We need the piston for a vertical 16 mm air cylinder with 13 mm of travel. The bore is hard-anodised aluminium, and 24.9 mm of it is free between the end bumpers. The down stroke must end on an outside stop before the piston reaches the lower bumper.

From below comes the piston rod, with a shoulder 5.4 mm across and an M4 end 8 mm long, of which the first 1.5 mm is an undercut and the other 6.5 mm thread. On top the piston carries a ring magnet, 15 mm outside, 10 mm inside and 4 mm thick, for the position switches. The upper bumper, a 10 mm rubber ring 1 mm thick, is also stuck on top and strikes the end of the bore at up to 0.3 m/s; the magnet must not take that blow. Air reaches 8 bar on either side: 161 N from above, and 138 N from below, where the 6 mm rod takes up part of the area. Yearly need: six.

Length comes first. The 24.9 mm less 13 mm of travel leaves 11.9 mm; at 11 mm the piston stops 0.9 mm short of the lower bumper.

It is turned from brass, which is non-magnetic and so leaves the ring magnet's field free to reach the switches. The body is 15.65 mm across and does not touch the bore. A split PTFE ring in the lower groove guides it, and an O-ring above, on a 13.55 mm floor, seals both ways with 18% squeeze.

A 9.9 mm hub centres the magnet and stands 0.1 mm above it, so the bumper's blow goes through brass and not through the brittle magnet. The M4 thread runs right through. That is easy to tap but would leak, so threadlocker on the rod seals it.

The part in FreeCAD (millimetres):

```python
"""Slide piston."""

import FreeCAD as App
import Part
from FreeCAD import Vector

SMALL_LEAD = 0.3
GLUE_GAP = 0.1
SLIDE_SEAL = (13.5, 1.5, 13.55, 2)
SLIDE_RING = (16, 1, 13.92, 2)
PISTON_GAP = 0.35
CYL_BORE = 16
PISTON_L = 11
PISTON_RING_AT = 0.8
PISTON_SEAL_AT = 3.8
PISTON_HUB_D = 10
SENSE_T = 4
ROD_THREAD = 4


def turned(*profile):
    """Revolves a half section of (diameter, z) about z."""
    points = [Vector(d / 2, 0, z) for d, z in profile]
    face = Part.Face(Part.makePolygon(points + points[:1]))
    return face.revolve(Vector(0, 0, 0), Vector(0, 0, 1), 360)


def groove(seal, at, d):
    """The groove of an O-ring or guide ring from z = at, in a face of diameter d."""
    floor, width = seal[2:]
    base = Vector(0, 0, at)
    band = Part.makeCylinder((d + 1) / 2, width, base)
    return band.cut(Part.makeCylinder(floor / 2, width, base))


PISTON_D, HUB_D, HUB_Z = CYL_BORE - PISTON_GAP, PISTON_HUB_D - GLUE_GAP, PISTON_L - SENSE_T - GLUE_GAP
PISTON_TOP = [(HUB_D - 2 * SMALL_LEAD, PISTON_L), (HUB_D, PISTON_L - SMALL_LEAD), (HUB_D, HUB_Z), (PISTON_D - 2 * SMALL_LEAD, HUB_Z), (PISTON_D, HUB_Z - SMALL_LEAD)]

piston = turned((0, 0), (PISTON_D, 0), *reversed(PISTON_TOP), (0, PISTON_L))
piston = piston.cut(groove(SLIDE_RING, PISTON_RING_AT, CYL_BORE))
piston = piston.cut(groove(SLIDE_SEAL, PISTON_SEAL_AT, CYL_BORE))
piston = piston.cut(Part.makeCylinder(ROD_THREAD / 2, PISTON_L))

result = piston.removeSplitter()
Part.show(result)
```
